Folding arm of a quadcopter, lower part; a lid closes it. Origin under the rotor axis, x outward, z up, in mm.

- Pivot: 5.0 post at (−75.5, 4.5), in a slot from z 3.6 to 10.7. A 5 × 1 rubber ring must grip it. The arm folds 118°; the hull's flank then passes 11.6 from the rotor axis on the +y side.
- Lid: seats at z 9.6, 0.9 thick, with screw bosses at (−62.8, 0), (−33.5, 0), (−11.2, ±6.1), (13.8, 0).
- Motor: 7 × 16, along x, axis z 5, front at x −8.9; 3.7 W in hover, air enters through the lid.
- Lower shaft bush: 3.0 × 2.5, flange 4 × 0.5, thrust face z 4.4. Gear above it, radius 7.85.
- Landing foot: meets z 1.25, screws at (−3.5, ±5.3), (8.8, 0).
- Two 0.7 leads run from motor to hull at every fold angle.
- Rotor thrust 0.5 N. 200,000 a year.

The arm is an open trough in moulded ABS with 0.9 mm walls. Screwed to its lid it becomes a box, and 0.5 N of thrust hardly stresses that. The shank is 10.5 mm wide. The pod widens to 9.8 mm either side of the rotor axis, which leaves 1.8 mm to the hull when folded. Toward the pivot a ramp lifts the underside to z 3.8, so the root fits its slot.

Two curved saddles carry the motor, with low ribs ahead of it and behind it. Four slots below let the air out.

The bush presses into a 2.96 mm bore. At the pivot a tube has a 5.25 mm bore and, at its top, a 6.6 mm seat that squeezes the rubber ring by 20%. Round the tube the knuckle's wall is cut away over 166°, more than the 118° fold, so the leads have a way out at every angle.

The lid's screws all enter from below, and the trough draws straight out of a two-plate mould.

CAD program (CadQuery, mm):

```python
"""Arm B."""

import math
import cadquery as cq

WALL = 0.9
DRAFT = math.tan(math.radians(0.6))
PILOT_D = 1.1
CLEAR_D = 1.6
HEAD_BORE_D = 3.0
BOSS_D, HEAD_BOSS_D, SEAT = 3.1, 4.8, 1.0  # SEAT: plastic under a screw's head
REACH, OFFSET = 75.5, 4.5  # pivot to rotor, along and across the arm
ARM_HALF, ARM_SEAM, ARM_TOP = 5.25, 9.6, 10.5
ROOT_Z, POD_Z, POD_STEP = 3.8, 1.25, -8.0  # undersides of root and pod; where the pod's begins
RAMP_X, RAMP_SKEW = (-54.5, -48.0), -0.7
KNUCKLE, KNUCKLE_R = (-REACH, -OFFSET), 6.3
ARM_CREASE = -20.0  # where the flanks begin to flare toward the pod
ARM_FLANK = [(ARM_CREASE, ARM_HALF, 0), (-13.2, 5.65, 3), (-4.5, 9.8, 9), (6, 9.8, 9)]
ARM_PLAN = [(-REACH - 0.5, ARM_HALF, 1), (-REACH - KNUCKLE_R, -1, KNUCKLE_R), (-REACH - KNUCKLE_R, -OFFSET - KNUCKLE_R, KNUCKLE_R),
            (-71.5, -OFFSET - KNUCKLE_R, KNUCKLE_R), (-66, -ARM_HALF, 2), *[(x, -y, r) for x, y, r in ARM_FLANK], (13, 0, 5), *ARM_FLANK[::-1]]
LEAD_WINDOW = [KNUCKLE, (-REACH - 9, 1), (-REACH - 9, -OFFSET - 9), (-REACH + 9, -OFFSET - 9)]  # 166 degrees, for a fold of 118
ROOT_SCREW, MID_SCREW, SIDE_SCREWS, EAR_SCREW = (-62.8, 0), (-33.5, 0), [(-11.2, -6.1), (-11.2, 6.1)], (13.8, 0)
LID_SEAT_Z, SIDE_SEAT_Z, SIDE_BOSS_D = 5.0, 1.2, 3.4
LID_SCREWS = {ROOT_SCREW: LID_SEAT_Z, MID_SCREW: 2.6, **dict.fromkeys(SIDE_SCREWS, SIDE_SEAT_Z), EAR_SCREW: LID_SEAT_Z}  # place: height of the seat
EAR_PLAN = [(10.3, -3, 0), (16.5, -3, 1), (16.5, 3, 1), (10.3, 3, 0), (11.5, 0, 0)]
FOOT_SCREWS = [(-3.5, -5.3), (-3.5, 5.3), (8.8, 0)]
ARM_VENTS, ARM_VENT = [(x, y) for x in (-22.2, -15.1) for y in (-2, 2)], (4.4, 1.5)
POST_D = 5.0
POST_PLAY = 0.25
RING_SEAT_D = 6.6
RING_SEAT_H = 1.4
TUBE_D = 8.45
MOTOR_D = 7.0
MOTOR_L = 16.0
MOTOR_X, MOTOR_Z, SADDLES = -8.9, 5.0, (-18.65, -11.9)
BUSH_PRESS = 0.04
BUSH_D = 3.0
BUSH_FLANGE = (4.0, 0.5)
BUSH_Z, BUSH_BOSS_D = (4.4, 9.6), 4.8  # thrust faces


def box_plan(x0, x1, y0, y1, r=0.0):
    return [(x0, y0, r), (x1, y0, r), (x1, y1, r), (x0, y1, r)]


def outline(corners, z=0.0, grow=0.0):
    """A closed wire through corners (x, y, radius) at height z, offset outward by grow."""
    if sum(a[0] * b[1] - b[0] * a[1] for a, b in zip(corners, corners[1:] + corners[:1])) < 0:
        corners = corners[::-1]
    points, runs = [cq.Vector(c[0], c[1], 0) for c in corners], []
    for k, p in enumerate(points):
        a, b = (p - points[k - 1]).normalized(), (points[(k + 1) % len(points)] - p).normalized()
        turn = math.atan2(a.cross(b).z, a.dot(b))
        p = p + cq.Vector(a.y + b.y, -a.x - b.x, 0) * (grow / (1 + a.dot(b)))
        r = corners[k][2] if len(corners[k]) > 2 else 0
        r = r and max(r + (grow if turn > 0 else -grow), 0.2)
        t = r * math.tan(abs(turn) / 2)
        runs.append([p - a * t, p + (b - a).normalized() * (r / math.cos(turn / 2) - r), p + b * t] if r else [p])
    wire = cq.Workplane("XY").workplane(offset=z)
    for k, run in enumerate(runs):
        start, *arc = [(p.x, p.y) for p in run]
        wire = wire.lineTo(*start) if k else wire.moveTo(*start)
        if arc:
            wire = wire.threePointArc(*arc)
    return wire.close()


def drafted(corners, z0, z1, grow=0.0):
    """An extrusion that has its size at z0 and narrows by the draft toward z1."""
    wires = [outline(corners, z0, grow).val(), outline(corners, z1, grow - DRAFT * abs(z1 - z0)).val()]
    return cq.Workplane(obj=cq.Solid.makeLoft(wires, True))


def straight(corners, z0, z1):
    return outline(corners, z0).extrude(z1 - z0)


def round_post(places, d, z0, z1, slope=DRAFT):
    """Bosses or holes of diameter d at z0, narrowing by the draft toward z1."""
    radii = (d / 2, d / 2 - slope * abs(z1 - z0))[::1 if z1 > z0 else -1]
    cone = cq.Solid.makeCone(*radii, abs(z1 - z0))
    return (
        cq.Workplane("XY")
        .workplane(offset=min(z0, z1))
        .pushPoints(places)
        .eachpoint(lambda loc: cone.moved(loc), True)
    )


def bore(places, d, z0, z1):
    """Plain cylinders, without draft."""
    return cq.Workplane("XY").workplane(offset=z0).pushPoints(places).circle(d / 2).extrude(z1 - z0)


def lead_in(places, d, z, way, size=0.3):
    """A chamfer at the mouth z of a bore that runs on along way."""
    return round_post(places, d + 2 * size + 0.2, z - 0.1 * way, z + (size + 0.05) * way, slope=1)


def slots(places, length, width, z0, z1):
    opening = cq.Sketch().rect(length, width).vertices().fillet(width * 0.4)
    return cq.Workplane("XY").workplane(offset=z0).pushPoints(places).placeSketch(opening).extrude(z1 - z0)


def arm_skin(inset=0.0, top=ARM_SEAM):
    """The arm below its lid: the outside, or with an inset the room in it."""
    plan = [(x - 0.3 * inset * (k in (3, 4)), y, r) for k, (x, y, r) in enumerate(ARM_PLAN)]  # the knuckle's flank is thicker
    ramp = [(-110, -1), (RAMP_X[1] + 0.3 * inset + 1.71 * (1 + inset), -1), (RAMP_X[0] + 0.3 * inset, ROOT_Z + inset), (-110, ROOT_Z + inset)]
    skew = cq.Vector(RAMP_SKEW, 1, 0).normalized() * 20
    ramp_wire = cq.Workplane("XZ").polyline(ramp).close().val().translate(skew * -1)
    under_root = cq.Solid.extrudeLinear(ramp_wire, [], skew * 2)
    return (
        drafted(plan, top, inset, DRAFT * (top - ARM_SEAM) - inset)
        .cut(cq.Workplane(obj=under_root))
        .cut(straight(box_plan(POD_STEP - inset, 20, -15, 15), -1, POD_Z + inset))
    )


def saddle(x, z0, z1, half):
    """A rib across the arm that holds the motor's can."""
    can = cq.Workplane("YZ").workplane(offset=x - 1).center(0, MOTOR_Z).circle((MOTOR_D - 0.04) / 2).extrude(2)
    return drafted(box_plan(x - 0.65, x + 0.65, -half, half), z0, z1).cut(can)


def make_arm_a():
    boss_top = LID_SEAT_Z + SEAT
    arm = arm_skin().cut(arm_skin(WALL, ARM_SEAM + 1))

    # the knuckle's open back lets the leads out at every angle
    arm = (
        arm.cut(drafted(LEAD_WINDOW, ARM_SEAM + 1, ROOT_Z + WALL))
        .union(round_post([KNUCKLE], TUBE_D, ROOT_Z + 0.4, ARM_SEAM))
        .cut(bore([KNUCKLE], POST_D + POST_PLAY, 0, ARM_TOP))
        .cut(lead_in([KNUCKLE], POST_D + POST_PLAY, ROOT_Z, 1))
        .cut(bore([KNUCKLE], RING_SEAT_D, ARM_SEAM - RING_SEAT_H, ARM_TOP))
    )

    # bosses and ear for the lid's screws
    arm = (
        arm.union(round_post([ROOT_SCREW], HEAD_BOSS_D, ROOT_Z + 0.4, boss_top))
        .union(round_post([MID_SCREW], HEAD_BOSS_D + 0.1, 0.4, LID_SCREWS[MID_SCREW] + SEAT))
        .union(bore(SIDE_SCREWS, SIDE_BOSS_D, SIDE_SEAT_Z, SIDE_SEAT_Z + SEAT))
    )
    # inside the arm they roof the scallops for the heads
    roofs = arm_skin(WALL / 2).intersect(round_post(SIDE_SCREWS, HEAD_BOSS_D + 0.1, 0.4, SIDE_SEAT_Z + SEAT))
    arm = (
        arm.union(roofs)
        .cut(round_post(SIDE_SCREWS, SIDE_BOSS_D + 0.4, ARM_TOP, SIDE_SEAT_Z + SEAT))
        .union(straight(EAR_PLAN, LID_SEAT_Z, boss_top))
    )
    for at in (ROOT_SCREW, MID_SCREW, *SIDE_SCREWS):
        mouth, seat = -0.1, LID_SCREWS[at]
        arm = arm.cut(round_post([at], HEAD_BORE_D + 2 * DRAFT * (seat - mouth), mouth, seat))
        arm = arm.cut(bore([at], CLEAR_D, seat - 0.1, seat + SEAT + 0.3))
    arm = arm.cut(bore([EAR_SCREW], CLEAR_D, LID_SEAT_Z - 1, boss_top + 1))

    # motor seat
    for x in SADDLES:
        arm = arm.union(saddle(x, 0.5, MOTOR_Z - 1, 3.7 if x > -14 else 4.6))
    arm = arm.union(drafted(box_plan(MOTOR_X + 0.05, MOTOR_X + 0.95, -2.6, 2.6), POD_Z + 0.4, 2.9))
    arm = arm.union(drafted(box_plan(MOTOR_X - MOTOR_L - 1.15, MOTOR_X - MOTOR_L - 0.2, -2.2, 2.2), 0.5, 3.2))

    # lower bush seat and the foot's bosses
    return (
        arm.union(round_post([(0, 0)], BUSH_BOSS_D, POD_Z + 0.4, BUSH_Z[0] - BUSH_FLANGE[1]))
        .cut(bore([(0, 0)], BUSH_D - BUSH_PRESS, 0, ARM_SEAM))
        .cut(lead_in([(0, 0)], BUSH_D - BUSH_PRESS, BUSH_Z[0] - BUSH_FLANGE[1], -1, size=0.15))
        .union(round_post(FOOT_SCREWS, BOSS_D + 0.3, POD_Z + 0.4, 4.8))
        .cut(bore(FOOT_SCREWS, PILOT_D, 0, 5))
        .cut(slots(ARM_VENTS, *ARM_VENT, -1, WALL + 0.3))
    )


result = make_arm_a().mirror("XZ")
```
